Close the front of an insulating box round two live cable joints on a spray gun. The lid comes off whenever the arc cables are changed, while the wire guides stay in place.

Take the box's front face as datum, heights from the gun's mounting face. The box is 78 mm wide, from height −4 to 84, corners 8 mm. It has M5 threads, 16 deep, on its middle line at heights 3 and 64. Behind the face, 24 mm left and right, are the joints, each in an open room 23 mm wide, from height 9 to 79.5, on a live terminal whose front lies 7 mm behind the face. Lug barrels and bolt heads stand 7 mm out of the face, up to height 58. Cables of 13 mm lie half in the face and leave downward through half-round grips of 12 mm. Above the joints, two sleeved guides of 12 mm come out at height 70, rising 12° forward.

It carries 40 V and 200 A, in metal dust. 1,000 a year.

Because the guides stay put, the lid has to come forward off the joints and then drop away downward. Its two openings for them are therefore notches, 14 mm wide and open at the top, starting at height 63.

Alone, the notches would let metal dust in to the live terminals: 1 mm stays open on each side of a sleeve, and 3 mm between its top and the room's ceiling. So a pad of silicone sponge goes behind each notch, 23 mm wide, 18 mm high and 10 mm thick, with a 10 mm hole 8 mm above its lower edge. It is slit to go over the sleeve, and its hole is 2 mm smaller than the sleeve, so that it grips. It fills the top of the room, and is squeezed to 7 mm between terminal and lid; these 3 mm are more than sponge sheet varies in thickness. Two pads come with each lid, and stay on the sleeves when the lid is taken off.

It is milled from phenolic laminate, which insulates and needs no mould, to the box's outline and 11 mm thick. Pockets of 8 mm over each joint clear the 7 mm of lug and bolt by 1 mm and leave a 3 mm front wall. The two pockets are separate, so dust can't lie in one room across both poles. A third pocket between them, 17 × 32 mm, only saves weight.

Half-round grips of 12 mm match those of the box and squeeze the 13 mm jackets when the two M5 screws are drawn down. The heads are sunk 5.5 mm, which leaves 5.5 mm of laminate under them.

The model, in OpenSCAD:

```openscad
// Shroud lid. x points forward, and the box's front face lies at x = 217; z is the height over the gun's mounting face.

$fn = 96;
eps = 0.01;

CLEAR_5 = 5.5;  // clearance hole for an M5 screw

ADAPTER_UNDER = -4;
FEED_FRONT = 195;
WIRE_Y = 24;
SLEEVE_D = 12;
TERMINAL = [15, 20];
TERMINAL_FRONT = FEED_FRONT + TERMINAL[0];
SEAT_D = 9.5;  // screw heads
SEAT_DEPTH = 5.5;
LUG_BARREL = [10, 14];
ARC_CABLE_D = 13;
SHROUD_W = 78;
SHROUD_Z = [ADAPTER_UNDER, 84];
SHROUD_R = 8;
SHROUD_FLOOR = 9;
SHROUD_LID_T = 11;
SHROUD_FRONT = TERMINAL_FRONT + LUG_BARREL[1] / 2;
SHROUD_LID_SCREWS = [[0, 3], [0, 64]];  // y, z

// Extrudes a (y, z) outline forward from this x.
module slab(start, length) {
    translate([start, 0, 0])
        rotate([90, 0, 90])
            linear_extrude(length)
                children();
}

// A rectangle with rounded corners, from low to high.
module box(width, low, high, r) {
    translate([0, (low + high) / 2])
        offset(r = r)
            square([width - 2 * r, high - low - 2 * r], center = true);
}

// A pocket in the shroud's parting face.
module pocket(width, low, high, depth, r = 4.4) {
    slab(SHROUD_FRONT - eps, depth + eps)
        box(width, low, high, r);
}

difference() {
    slab(SHROUD_FRONT, SHROUD_LID_T)
        box(SHROUD_W, SHROUD_Z[0], SHROUD_Z[1], SHROUD_R);

    for (side = [-1, 1])
        translate([0, side * WIRE_Y, 0]) {
            // room for a lug
            pocket(TERMINAL[1] + 3, SHROUD_FLOOR, 60, SHROUD_LID_T - 3);

            // notch for a guide; a slit sponge pad behind each closes it round the sleeve
            pocket(SLEEVE_D + 2, 63, SHROUD_Z[1] + 8, SHROUD_LID_T + 0.5, 5);

            // cable grip
            translate([SHROUD_FRONT, 0, SHROUD_Z[0] - eps])
                cylinder(d = ARC_CABLE_D - 1, h = SHROUD_FLOOR - SHROUD_Z[0] + 0.5 + eps);
        }

    // hollow between the poles
    pocket(17, 24, 56, SHROUD_LID_T - 3);

    for (spot = SHROUD_LID_SCREWS) {
        // screw holes
        slab(SHROUD_FRONT - eps, SHROUD_LID_T + 2 * eps)
            translate(spot) circle(d = CLEAR_5);

        // screw heads
        slab(SHROUD_FRONT + SHROUD_LID_T - SEAT_DEPTH, SEAT_DEPTH + eps)
            translate(spot) circle(d = SEAT_D);
    }
}
```
